A valve box on a hand-guided gripper needs a lid that keeps dust and knocks off the valves and comes away quickly for adjustment. The open side of the box measures 270 x 380 mm outside, with walls of 2 mm sheet. Four posts inside stand 0.5 mm proud of the walls. From the box's centre they lie at ±112 and ±168 mm, and each is 12 mm thick with an M6 thread in its end. Nothing loads the lid but its own weight and an elbow now and then. 150 boxes are built a year.

Because posts carry the lid, it can be a flat sheet with no folded rim. I cut it from 2 mm DC01, flush with the box at 270 x 380 mm. The corners have a radius of 4 mm, like the box's own bends, so no sharp point stands out beside the operator.

Four 6.6 mm holes take M6 screws. They lie 23 and 22 mm in from the edges, which leaves little free sheet outside them to rattle. If someone presses on an edge, it gives less than half a millimetre and then rests on the wall, through the foam between them.

With bare sheet, that half millimetre would be an open slit all round, and the lid would stop knocks but let dust drift in onto the valves. So a strip of soft self-adhesive foam, 10 mm wide and 2 mm thick, is stuck round the edge of the underside after painting. The walls squeeze it to about 0.5 mm, and it lies at least 6 mm clear of the posts, which still carry the lid.

The strip closes only the lid's side. The box's folded walls stop short of each other and leave a slit of 2.8 mm up each corner, so I ask the box's designer to fill those four with sealant. The hose grommets stay open, because the valves' exhaust air has to leave somewhere, and a little dust can still drift in there.

The lid weighs about 1.6 kg, light enough to hold in one hand while the last screw comes out. Laser cutting gives outline and holes in one pass, and paint protects it.

The model, in FreeCAD:

```python
"""Tool box lid."""

import FreeCAD as App
import Part
from FreeCAD import Vector

CLEAR = {5: 5.5, 6: 6.6, 8: 9, 10: 11, 12: 13.5, 16: 17.5, 20: 22}
SHEET_T, SHEET_R = 2, 2
TOOL_BOX = (270, 380, 148)
LID_SCREWS = [(x, y) for x in (-112, 112) for y in (-168, 168)]


def holes(d, *centres):
    return [Part.makeCylinder(d / 2, SHEET_T, Vector(x, y, 0)) for x, y in centres]


length, width = TOOL_BOX[:2]
lid = Part.makeBox(length, width, SHEET_T, Vector(-length / 2, -width / 2, 0))
corners = [e for e in lid.Edges if e.BoundBox.ZLength > SHEET_T / 2]
lid = lid.makeFillet(SHEET_T + SHEET_R, corners)
# after painting, a foam strip 10 x 2 is stuck round the edge of the underside, z = 0

result = lid.cut(holes(CLEAR[6], *LID_SCREWS))
Part.show(result)
```
